Two of these, joined at a knee, make each of the two stays that hold a tool chest's lid open at 100 degrees, so 80,000 a year are needed. From the hinge pin, the case pivot lies 142.7 mm forward and 10.5 mm down, and the lid pivot, with the lid shut, 146.7 mm forward and 25.5 mm up; both have 5 mm shoulders 1.7 mm long on seats in one plane, and the knee has a 5 mm shoulder 3.3 mm long through both links. The open lid pulls a stay with about 5 N, and the stay must stop the lid there, yet fold by itself when the lid is pulled forward, in damp and oily use.

With the lid open the end pivots are 245 mm apart. A straight stay could lock, so the knee stops 30 degrees short, and two equal links need 122.5 / cos 15° = 126.8 mm between eyes.

The stop is part of the link. A tail runs 15 mm past the knee and ends in a tab 3.5 mm wide, folded up, on which the other link's edge lands. The knee stands 33 mm off the line of pull, so the tab takes about 5 N x 33 / 15 = 11 N.

At the knee the links lie side by side, but their outer eyes must share one plane. Each is therefore joggled by 0.85 mm, which is half the sum of its 1.5 mm thickness and 0.2 mm play. One shape then serves as both upper and lower link.

It is DC01, 12 mm wide, from a progressive die. Zinc plating is thin enough for the 5.2 mm eyes.

The part in CadQuery (millimetres):

```python
"""Stay link, lying flat with its knee eye at the origin and its outer eye toward -X.

STAY_FOOT, STAY_HEAD and HINGE are places in the shut chest: y to the back from mid-depth, z up from its underside.
"""

from math import cos, radians, sin, tan
import cadquery as cq

DEPTH = 222
CASE_H = 252
BACK = DEPTH / 2
SHOULDER_HOLE = 5.2
KNUCKLE_D = 3.4
HINGE_Y, HINGE_Z = BACK + KNUCKLE_D / 2, CASE_H - 0.5
LID_OPEN = 100
STAY_T, STAY_W, STAY_TAIL, STAY_TAB, STAY_PLAY, KNEE_ANGLE, JOGGLE_ANGLE = 1.5, 12, 15, 3.5, 0.2, 30, 10
STAY_FOOT = cq.Vector(0, -30, 241)
STAY_HEAD = cq.Vector(0, -34, 277)
HINGE = cq.Vector(0, HINGE_Y, HINGE_Z)
lid, swing = STAY_HEAD - HINGE, radians(-LID_OPEN)
open_lid = cq.Vector(0, lid.y * cos(swing) - lid.z * sin(swing), lid.y * sin(swing) + lid.z * cos(swing))
STAY_SPAN = HINGE + open_lid - STAY_FOOT
STAY_L = STAY_SPAN.Length / 2 / cos(radians(KNEE_ANGLE / 2))


def on_bend(centre, r, angle):
    """A point of a bend in the side view, its angle taken from straight below the centre (above for a negative r)."""
    return (centre[0] - r * sin(angle), centre[1] - r * cos(angle))


knee, joggle, arm = radians(KNEE_ANGLE), radians(JOGGLE_ANGLE), STAY_L - 20
stop = (STAY_TAIL + STAY_T / 2) * tan(knee) - STAY_W / 2 / cos(knee)
rise = (STAY_T + STAY_PLAY) / 2
ramp = (rise - 3 * STAY_T * (1 - cos(joggle))) / sin(joggle)
neck = -arm - 3 * STAY_T * sin(joggle) - ramp * cos(joggle)
reach = STAY_L + neck

plate = (
    cq.Workplane("XY")
    .polyline([
        (-arm, -STAY_W / 2),
        (0, -STAY_W / 2),
        (STAY_TAIL, stop - STAY_TAB),
        (STAY_TAIL, stop),
        (0, STAY_W / 2),
        (-arm, STAY_W / 2),
    ])
    .close()
    .extrude(STAY_T)
    .union(cq.Workplane("XY").circle(STAY_W / 2).extrude(STAY_T))
)

# the stop tab, folded up from the tail
bend = (STAY_TAIL, 2 * STAY_T)
tab_top = 2 * STAY_T + 2
tab = (
    cq.Workplane("XZ", origin=(0, stop, 0))
    .moveTo(STAY_TAIL, 0)
    .threePointArc(on_bend(bend, 2 * STAY_T, radians(-45)), (STAY_TAIL + 2 * STAY_T, 2 * STAY_T))
    .lineTo(STAY_TAIL + 2 * STAY_T, tab_top)
    .lineTo(STAY_TAIL + STAY_T, tab_top)
    .lineTo(STAY_TAIL + STAY_T, 2 * STAY_T)
    .threePointArc(on_bend(bend, STAY_T, radians(-45)), (STAY_TAIL, STAY_T))
    .close()
    .extrude(STAY_TAB)
    .edges("|X and >Z")
    .fillet(0.8)
)

# the joggle: a bend up, the ramp and a bend back to level
first, second = (-arm, 2 * STAY_T), (neck, rise - STAY_T)
step = (
    cq.Workplane("XZ")
    .moveTo(-arm, 0)
    .threePointArc(on_bend(first, 2 * STAY_T, joggle / 2), on_bend(first, 2 * STAY_T, joggle))
    .lineTo(*on_bend(second, -STAY_T, joggle))
    .threePointArc(on_bend(second, -STAY_T, joggle / 2), (neck, rise))
    .lineTo(neck, rise + STAY_T)
    .threePointArc(on_bend(second, -2 * STAY_T, joggle / 2), on_bend(second, -2 * STAY_T, joggle))
    .lineTo(*on_bend(first, STAY_T, joggle))
    .threePointArc(on_bend(first, STAY_T, joggle / 2), (-arm, STAY_T))
    .close()
    .extrude(STAY_W / 2, both=True)
)

end = (
    cq.Workplane("XY", origin=(-STAY_L, 0, rise))
    .rect(reach, STAY_W, centered=(False, True))
    .extrude(STAY_T)
    .union(cq.Workplane("XY", origin=(-STAY_L, 0, rise)).circle(STAY_W / 2).extrude(STAY_T))
)

holes = (
    cq.Workplane("XY")
    .pushPoints([(0, 0), (-STAY_L, 0)])
    .circle(SHOULDER_HOLE / 2)
    .extrude(3 * STAY_T)
)

result = plate.union(tab).union(step).union(end).cut(holes)
```
